Part of a drone wing's underside is to be closed between a boom fairing that ends 421 mm from the aircraft's middle plane and the next skin, which begins at 626 mm. Its outer face follows a four-digit aerofoil, 12.5% thick with 3% camber, whose chord falls from 246 to 221 mm over that length; it is bonded to the upper skin along the leading and trailing edges, and to ribs and a foam core that lie 1.04 mm inside the outer face. The core has gaps up to 40 mm wide, air loads reach about 1 kPa, the wing lives outdoors at −20 to 45 °C, and 150 are needed a year without expensive tooling.

ASA sheet, vacuum-formed, gives a smooth weatherproof surface from a cheap tool. A 1 mm sheet thins to about 0.85 mm, which leaves 0.19 mm for glue over ribs and core.

The wall is checked at the core's widest gap. As a strip across 40 mm, 1 kPa gives 0.2 N·mm per mm of width; with a section modulus of 0.12 mm² that is 1.7 MPa. The strip sags by about 0.3 mm, which the airflow will tolerate.

The skin runs from 421.2 to 625.8 mm, so a 0.2 mm gap remains at the fairing and half the gap to the next skin. Its front and rear rims stop 0.08 mm below the chord plane and leave a glue line to the upper skin.

No servo, latch or plate lies in this stretch. The skin therefore has no openings, and needs only its edges trimmed.

The model, in CadQuery:

```python
"""Left wing middle lower skin."""

import math
import cadquery as cq

SKIN = 0.85
BUTT = 0.08  # half of the bond line between the rims of two formed skins
THICK, CAMBER, EDGE = 0.125, 0.03, 0.85  # the section; the trailing edge is two skins thick
ROOT_Y, BOOM_Y, SEAM_Y, TIP_Y = 100, 403, 626, 1160  # the tip is a piece of its own
SADDLE_HALF = 18


def lead(y):
    return 347 + 0.061 * y


def trail(y):
    return 645 - 0.062 * y


def ordinate(u, chord, side):
    """Height of a four-digit NACA section at the share u of its chord; side is 1 above and -1 below."""
    half = 5 * THICK * (0.2969 * math.sqrt(u) - 0.126 * u - 0.3516 * u ** 2 + 0.2843 * u ** 3 - 0.1036 * u ** 4)
    mean = CAMBER * ((0.8 * u - u * u) / 0.16 if u < 0.4 else (0.2 + 0.8 * u - u * u) / 0.36)
    return chord * (mean + side * half) + side * EDGE * u


def aerofoil(y, x0, x1, inset=0.0):
    """A section across y from x0 to x1, moved in by inset."""
    def point(u, side):
        z, ahead = (ordinate(v, x1 - x0, side) for v in (u, u + 1e-9))
        slope = (ahead - z) / (1e-9 * (x1 - x0))
        step = side * inset / math.hypot(1, slope)
        return cq.Vector(x0 + u * (x1 - x0) + slope * step, y, z - step)

    end = 1
    while inset > 0 and point(end, 1).z - point(end, -1).z < 0.1:
        end -= 0.0005
    shares = [end * (1 - math.cos(math.pi * k / 20)) / (1 - math.cos(math.pi * 14 / 20)) for k in range(15)]
    points = [point(u, 1) for u in shares[::-1]] + [point(u, -1) for u in shares[1:]]
    return cq.Wire.assembleEdges([
        cq.Edge.makeSpline(points, parameters=list(range(29))),
        cq.Edge.makeLine(points[-1], points[0]),
    ])


def wing(inset=0.0, y0=ROOT_Y - 10, y1=TIP_Y + 10):
    sections = [aerofoil(y, lead(y), trail(y), inset) for y in (y0, y1)]
    return cq.Workplane(obj=cq.Solid.makeLoft(sections, True))


right = (
    wing(0, BOOM_Y + SADDLE_HALF + 0.2, SEAM_Y - 0.2)
    .cut(wing(SKIN))
    .intersect(
        cq.Workplane("XY", origin=(300, 0, -50)).box(400, 1300, 50 - BUTT, centered=False)
    )
)

left = right.mirror("XZ")

result = left
```
